Twelve pieces of SBS ware (127.76 x 85.48 mm foot) stand on the deck of a bench pipetting robot, which presses on any of them with up to 300 N and must meet each well within 0.5 mm. From the deck's middle, right and back positive, the places lie at x = 0 and ±132.5 mm, y = -192.75, -102.25, -11.75 and 78.75 mm; at each, a two-armed spring (arms 24 mm long, 2.5 mm high) on an M3 screw at 66.3, 45.1 mm from the place's middle pushes the ware left and forward, and a 110 x 78 mm bin sump hangs through the rear right place. Cross members with M4 threads at ±230, ±245 mm carry it from 232 mm outward and earth it through their screws, door catches take M4 screws at x = ±250 and ±278, y = -281 mm, the enclosure is 646 x 586 mm inside, spills and 70% ethanol must stay on top, and 150 are needed a year.

The wells' 0.5 mm and the 300 N decide this part. I mill it from 10 mm 6061 plate, so that all nests share one set-up, and anodise it, with the four countersinks masked bare: the deck is earthed through their screws, and anodising insulates.

Each nest is 128.4 x 86.2 mm and 3 mm deep, the bin's 2 mm. The 0.64 and 0.72 mm of play let ware drop in, helped by a 0.8 mm lead-in, and the spring takes the play up against the left and front walls. Round reliefs of 14 mm keep the cutter's radius away from the ware's corners, and 14 mm wide beds give the spring's arms room.

The floors are 7 mm thick, the bin's 8 mm. Taken at 7 mm throughout, the plate sags 300 × 464³ / (48 × 70,000 × 640 × 7³/12) = 0.5 mm between its supports. A 6 mm plate would have 3 mm floors and sag nearly thirteen times as much.

The spring screws' holes are blind, 5.2 mm deep, so none lets a splash through. Only the bin's place is open: 114 x 80 mm, which clears the sump by 2 and 1 mm a side. The nests join at their corners, down to the floor, so with one level floor even a small spill would run through the opening. The floor of the bin's place therefore stands 1 mm higher all round the opening, and is cut back only where the neighbouring springs need room. That holds back a spill up to 1 mm deep; a deeper one still runs through, and ethanol left standing can creep under the bin's foot, so spills must be wiped up at once. The bin and its spring sit 1 mm higher too, and the fully lowered pipettes still clear the bin by 0.5 mm.

The model, in build123d:

```python
"""Deck."""

from build123d import *

HANGING = (Align.CENTER, Align.CENTER, Align.MAX)
CUT = Mode.SUBTRACT
PITCH = {2.5: 0.45, 3: 0.5, 4: 0.7, 5: 0.8, 8: 1.25}
CLEAR = {2.5: 2.9, 3: 3.4, 4: 4.5, 5: 5.5, 8: 9}


def grid(xs, ys):
    return [(x, y) for x in xs for y in ys]


def pair(half, middle=0):
    return middle - half, middle + half


def row(count, pitch, middle=0):
    return [middle + (k - (count - 1) / 2) * pitch for k in range(count)]


FACE = 295
SHEET = 2
PANE_GAP = 1
POST = 285  # inner edge of the side frames
PANE_EDGE = POST - PANE_GAP
STRIKE = 3
BLOCK_W = 40
CATCH_T = 18
BLOCK_HOLE = 14
BLOCK_X = PANE_EDGE - BLOCK_W / 2
DOOR_IN = SHEET - FACE
DECK = (640, 583, 10)
DECK_HOLES = grid(pair(230), pair(245))
SBS = (127.76, 85.48)
NEST, NEST_DEPTH, NEST_LEAD, NEST_RELIEF = (128.4, 86.2), 3, 0.8, 14
NESTS = grid(row(3, 132.5), row(4, 90.5, -57))
WARE_SHIFT = [(ware - nest) / 2 for ware, nest in zip(SBS, NEST)]  # a corner spring holds the ware against the left and front walls
LEAF_BED = 20
LEAF_OFF = 2.7
CHUTE = (114, 80, 6)
CHUTE_RISE = 1  # the floor of the bin's place stands higher than the others, and keeps a spill from the opening


def above(z, points):
    return [Pos(x, y, z) for x, y in points]


def drill(places, d, depth):
    with Locations(*places):
        Cylinder(d / 2, depth, align=HANGING, mode=CUT)


def tap_blind(places, m, depth):
    drill(places, m, depth)
    drill(places, m - PITCH[m], depth + 2 * PITCH[m])


def countersink(places, m, depth):
    with Locations(*places):
        CounterSinkHole(CLEAR[m] / 2, 1.12 * m, depth, 90)


def leaf_seats():
    return shifted([shift + side / 2 + LEAF_OFF for shift, side in zip(WARE_SHIFT, SBS)], NESTS)


def leaf_beds():
    """The middle and the direction of the room for each arm of a nest's spring."""
    x, y = NEST[0] / 2, NEST[1] / 2
    return ((x - LEAF_BED / 2, y), 0), ((x, y - LEAF_BED / 2), 90)


def shifted(origin, points):
    return [(origin[0] + x, origin[1] + y) for x, y in points]


with BuildPart() as nest:  # SBS nest, with a lead-in and relieved corners
    with BuildSketch():
        Rectangle(*NEST)
    extrude(amount=-NEST_DEPTH)
    with BuildSketch():
        Rectangle(NEST[0] + 2 * NEST_LEAD, NEST[1] + 2 * NEST_LEAD)
    extrude(amount=-NEST_LEAD, taper=45)
    with GridLocations(*NEST, 2, 2):
        Cylinder(NEST_RELIEF / 2, NEST_DEPTH, align=HANGING)
    with BuildSketch():
        for middle, turn in leaf_beds():
            with Locations(middle):
                SlotCenterToCenter(LEAF_BED, NEST_RELIEF, rotation=turn)
    extrude(amount=-NEST_DEPTH)
with BuildPart() as deck:
    with BuildSketch():
        RectangleRounded(*DECK[:2], 3)
        with Locations(shifted(WARE_SHIFT, NESTS[-1:])):
            RectangleRounded(*CHUTE, mode=CUT)
    extrude(amount=DECK[2])
    with Locations(*above(DECK[2], NESTS)):
        add(nest.part, mode=CUT)
    with BuildSketch(Plane.XY.offset(DECK[2] - NEST_DEPTH)):  # the raised floor, less the room for the neighbours' springs
        with Locations(shifted([-side / 2 for side in NEST], NESTS[-1:])):
            Rectangle(NEST[0] + NEST_RELIEF, NEST[1] + NEST_RELIEF, align=(Align.MIN, Align.MIN))
        with Locations(leaf_seats()[:-1]):
            Circle(NEST_RELIEF / 2, mode=CUT)
        with Locations(shifted(WARE_SHIFT, NESTS[-1:])):
            RectangleRounded(*CHUTE, mode=CUT)
    extrude(amount=CHUTE_RISE)
    seats = above(DECK[2] - NEST_DEPTH, leaf_seats()[:-1]) + above(DECK[2] - NEST_DEPTH + CHUTE_RISE, leaf_seats()[-1:])
    tap_blind(seats, 3, 4.2)  # blind, so that no spill leaks past the screws
    countersink(above(DECK[2], DECK_HOLES), 4, DECK[2])
    for x in pair(BLOCK_X):
        drill(above(DECK[2], grid(pair(BLOCK_HOLE, x), [DOOR_IN + STRIKE + CATCH_T / 2])), 4, DECK[2])

result = deck.part
```
